In the base of a serving robot, an upper plate stands on a lower one at four places. This part is the distance piece at each place; the year's need is 6,000.
- Datum: the lower plate's top face. The upper plate's underside lies 154 mm above it.
- The plates are mild steel, 6 mm thick below and 4 mm above. Each has an 11.2 mm hole on the common axis.
- The part must centre itself in both holes and set the distance.
- Load: up to 800 N downward, with shocks from door sills. The joints must not work loose, but must come apart for repair.
- A wheel pivot passes close by: at most 30 mm across.

A bar turned to length does all of this: its shoulders set the 154 mm and an 11 mm spigot at each end centres it. The spigots are 3 mm long, shorter than the 4 mm plate, so a screw's flange clamps the plate and not the spigot.

An M8 thread, 18 mm deep, in each end takes a flanged screw. At 15 kN of preload the joint stays shut far above the 800 N load. That preload settles the diameter. A 20 mm bar with 0.8 mm chamfers bears on 167 mm² round the hole, 90 MPa. A 16 mm bar would leave 64 mm² and 233 MPa, almost the yield point of the plate. Free-cutting steel suits a piece that is all turning and tapping, and small chamfers lead the spigots in.

CAD program (build123d, mm):

```python
"""Base post."""

import functools
from build123d import *

WALL = 3
FLANK_ROWS = ((76, 3.6), (112, 4.3), (195, 10))
LEDGE_Z = FLANK_ROWS[-1][0]
PLATE_Z = 28
PLATE_T = 6
DECK_T = 4
PLATE_TOP = PLATE_Z + PLATE_T
DECK_TOP = LEDGE_Z - WALL
DECK_Z = DECK_TOP - DECK_T
POST_D = 20
POST_CHAMFER = 0.8
POST_THREAD = 18
BASE_POST_L = DECK_Z - PLATE_TOP
SPIGOT_D = 11
SPIGOT_L = 3
SPIGOT_LEAD = 0.5


def rod(at, way, d, length):
    return Solid.make_cylinder(d / 2, length, Plane(at, z_dir=way))


def drill_point(at, way, d):
    return Solid.make_cone(d / 2, 0, 0.3 * d, Plane(at, z_dir=way))


def tapped(at, way, d, depth):
    """A blind thread, with the tap drill's hole and point beyond it."""
    deep = depth + TAP_ROOM
    return rod(at, way, d, depth) + rod(at, way, TAP_DRILL[d], deep) + drill_point(Vector(at) + Vector(way) * deep, way, TAP_DRILL[d])


TAP_DRILL, TAP_ROOM = {3: 2.5, 4: 3.3, 5: 4.2, 6: 5, 8: 6.8}, 3.5
Z = Vector(0, 0, 1)
CUT = Mode.SUBTRACT
FOOT = (Align.CENTER, Align.CENTER, Align.MIN)


@functools.cache
def post(length, top_spigot):
    """A spigot at each end locates it in its plate; the lower one is tapped."""
    with BuildPart() as pillar:
        Cylinder(POST_D / 2, length, align=FOOT)
        chamfer(pillar.edges().filter_by(GeomType.CIRCLE), POST_CHAMFER)
        with Locations((0, 0, -SPIGOT_L)):
            Cylinder(SPIGOT_D / 2, SPIGOT_L + length + top_spigot, align=FOOT)
        rims = pillar.edges().filter_by(GeomType.CIRCLE).sort_by(Axis.Z)
        chamfer([rims[0], rims[-1]], SPIGOT_LEAD)
        add(tapped((0, 0, -SPIGOT_L), Z, 8, POST_THREAD), mode=CUT)
    return pillar.part


with BuildPart() as pillar:
    add(post(BASE_POST_L, SPIGOT_L))
    add(tapped((0, 0, BASE_POST_L + SPIGOT_L), -Z, 8, POST_THREAD), mode=CUT)

result = pillar.part
```
